Design the piece that closes the rear of a microscope objective and backs up its spring. Heights are from the housing's rear end, forward.

- Housing: M22 x 0.5 inside thread from 0 to 4.9, relief to 6.0, then a shoulder with a 20 mm hole.
- Spring: 19 mm outside, 0.9 mm wire; rear end at 1.8; pushes rearward with 4.3 to 5.1 N. It continues forward through the 20 mm hole and must stay central.
- Light: a 13 mm beam leaves along the axis and must not be clipped. Stray light should be absorbed.
- Nothing may stand out behind the housing.
- Fitted from the rear, after the spring.
- Needed: 3,000 a year.

The piece is a threaded brass cup with a hole in its floor. Turning makes the thread, pocket and opening together, and blackening cuts reflections.

It is 5.8 mm long and screws home against the housing's shoulder, so the spring's preload needs no setting. Its rear face then lies 0.2 mm inside the housing. The 19.8 mm pocket guides the spring with 0.4 mm to spare all round and leaves a 1.1 mm wall before the thread is cut.

The floor is 1.6 mm thick, which puts the spring's end at 1.8. Its 16 mm opening leaves 1.5 mm around the beam and still gives the coil a seat. Two spanner notches, 0.8 mm deep, take half the floor's thickness; with only 5.1 N on it, that is enough.

The model, in CadQuery:

```python
"""Rear stop. Z runs forward from its rear face, which lies 0.2 mm inside the housing's rear end."""

import cadquery as cq

LEAD_IN = 0.35
NOTCH_W, NOTCH_DEPTH = 1.6, 0.8  # for a ring spanner
SLEEVE_D = 33.5
REAR_THREAD = 22
REAR_L = 5.8
REAR_FLOOR = 1.6
APERTURE_D = 16
SPRING_D = 19
SPRING_PLAY = 0.8


def turned(outside, inside):
    """The solid between two contours that run the same way along the axis."""
    return (
        cq.Workplane("XZ")
        .polyline([(d / 2, z) for d, z in outside + inside[::-1]])
        .close()
        .revolve(360, (0, 0), (0, 1))
    )


def threaded_outside(d, length):
    return [(d - 2 * LEAD_IN, 0), (d, LEAD_IN), (d, length - LEAD_IN), (d - 2 * LEAD_IN, length)]


POCKET_D = SPRING_D + SPRING_PLAY
REAR_INSIDE = [(APERTURE_D, 0), (APERTURE_D, REAR_FLOOR), (POCKET_D, REAR_FLOOR), (POCKET_D, REAR_L)]
blank = turned(threaded_outside(REAR_THREAD, REAR_L), REAR_INSIDE)

result = blank.cut(cq.Workplane("XY").box(SLEEVE_D, NOTCH_W, 2 * NOTCH_DEPTH))
```
